A short link in the arm of a toy's solar panel, between an elbow that clicks and a hinge that holds by friction. The two axes are parallel. Distances across are from the link's middle plane.

- Elbow: a split pin of 4.5 mm, with two nubs opposite each other that stand up to 0.18 mm proud of a 4.6 mm bore. Between its shoulder and its beads is room for 4.8 mm. It should click every 20 degrees. The shoulder, 6.6 mm across, begins at 2.45 mm.
- Hinge: two stubs of 6 mm, one from each side, meet in the middle. The knuckles that carry them are 8.2 mm across and begin at 2 mm on each side. Round the stubs a radius of 5.7 mm is free.
- The shoulder must pass the knuckles when the arm folds.
- The panel weighs on the hinge with 6 mN m. It must stay at any angle, also after years, yet turn easily by hand.
- No screws or added springs; 50,000 a year.

Shoulder and knuckles share the same space beside the link, and the elbow's eye, 3.6 mm in radius, reaches 0.4 mm into it too. The eye is the larger, so the axes must be more than 3.6 + 4.1 = 7.7 mm apart. I take 8.4.

For the hinge, a tight plain hole would hold or slip by chance of moulding. Instead the eye is a spring ring, 5.3 mm in outer radius and 1.6 thick, slit at its far end. Three pads inside it stand 0.13 mm too far in and press on the stubs. The two beside the slit, 40 degrees to each side of it, press with about 5 N each; the third balances them with 2 × 5 × cos 40° = 7.7 N. With a friction of 0.4 they hold (5 + 5 + 7.7) × 0.4 × 3 mm = 21 mN m, three and a half times the panel's weight, which leaves something for creep and for a lower friction. The ring is 3.6 mm wide and runs free between the knuckles.

The elbow's eye is 4.8 mm thick, to fill the pin, with a 4.6 mm bore and 18 flutes of 0.14 mm for 20 degree clicks. Broken edges lead the prongs in. ABS is springy enough for the ring, and a mould parted at half thickness makes it all without slides.

CAD program (CadQuery, mm):

```python
"""Eye link. The large eye is a slit spring ring, drawn free, whose three pads press on the hinge's stubs:
the two beside the slit with 5 N each, the one opposite with 7.7 N. They hold 21 N mm, against the panel's 6."""

from math import radians, tan
import cadquery as cq

SEAT_DRAFT = 0.6            # degrees, on faces that seat or grip
PLAY = 0.2                  # running clearance of moulded pieces
ELBOW = 0
LINK_PIN = 4.6
LINK_R = 3.6
LINK_T = 3.6
EYE_T = 4.8
EYE_L = 8.4
BIG_EYE_R = 5.3
EYE_EDGE = 0.35
FLUTES = 18
FLUTE_DEPTH = 0.14
STUB_D, RING_T, RING_SLIT, RING_PADS, RING_BITE = 6, 1.6, 1.2, (-40, 40, 180), 0.13    # the hinge's friction ring


def spin(points, x=0):
    """Revolves a profile of (radius, height) about a vertical axis at x."""
    return cq.Workplane("XZ", origin=(x, 0, 0)).polyline(points).close().revolve(360, (0, 0), (0, 1))


def vee(depth, flank):
    """Section of a detent's ridge or groove, with its crest at the origin, opening toward -x."""
    half = depth * tan(radians(flank))
    return cq.Workplane("XY").polyline([(0, -0.04), (0, 0.04), (-depth, half + 0.04), (-depth, -half - 0.04)]).close()


def roller(r, thickness, x=0):
    """A disc with broken edges."""
    return (
        cq.Workplane("XY", origin=(x, 0, -thickness / 2))
        .circle(r)
        .extrude(thickness)
        .edges("%CIRCLE")
        .chamfer(EYE_EDGE)
    )


def flared_bore(r, thickness, x=0):
    """The tool for a bore with broken edges."""
    half = thickness / 2
    return spin([(0, -half), (r + EYE_EDGE, -half), (r, EYE_EDGE - half), (r, half - EYE_EDGE), (r + EYE_EDGE, half), (0, half)], x)


bore = STUB_D / 2 - RING_BITE
half = LINK_T / 2
flare = half * tan(radians(SEAT_DRAFT))

link = (
    cq.Workplane("XY")
    .box(EYE_L - 3.2 - 2.8, 4.4, 2 * (half - EYE_EDGE))
    .translate(((2.8 + EYE_L - 3.2) / 2, 0, 0))
    .union(roller(BIG_EYE_R, LINK_T, EYE_L))
    .union(roller(LINK_R, EYE_T))
)

# Takes a split pin; one of its flutes lies at the phase angle.
flute = vee(FLUTE_DEPTH + 0.05, 45).extrude(EYE_T / 2, both=True).val()
flutes = (
    cq.Workplane("XY")
    .polarArray(LINK_PIN / 2 + FLUTE_DEPTH, -ELBOW, 360, FLUTES)
    .eachpoint(lambda loc: flute.moved(loc), useLocalCoordinates=True)
)
link = link.cut(flared_bore(LINK_PIN / 2, EYE_T)).cut(flutes)

# the spring ring
ring_r = BIG_EYE_R - RING_T
link = link.cut(spin([(0, -half), (ring_r + flare, -half), (ring_r, 0), (ring_r + flare, half), (0, half)], EYE_L))

pad = (
    cq.Workplane("XY")
    .polyline([(bore - PLAY, -0.7), (BIG_EYE_R - 1, -1.4), (BIG_EYE_R - 1, 1.4), (bore - PLAY, 0.7)])
    .close()
    .extrude(half, both=True)
)
for angle in RING_PADS:
    link = link.union(pad.rotate((0, 0, 0), (0, 0, 1), angle).translate((EYE_L, 0, 0)))
link = link.cut(flared_bore(bore, LINK_T, EYE_L))

slit_l = BIG_EYE_R + 1 - bore
slit = (
    cq.Workplane("XY", origin=(EYE_L + bore + slit_l / 2, 0, 0))
    .rect(slit_l, RING_SLIT)
    .workplane(offset=half)
    .rect(slit_l + 2 * flare, RING_SLIT + 2 * flare)
    .loft(ruled=True)
)
link = link.cut(slit).cut(slit.mirror("XY"))

result = link
```
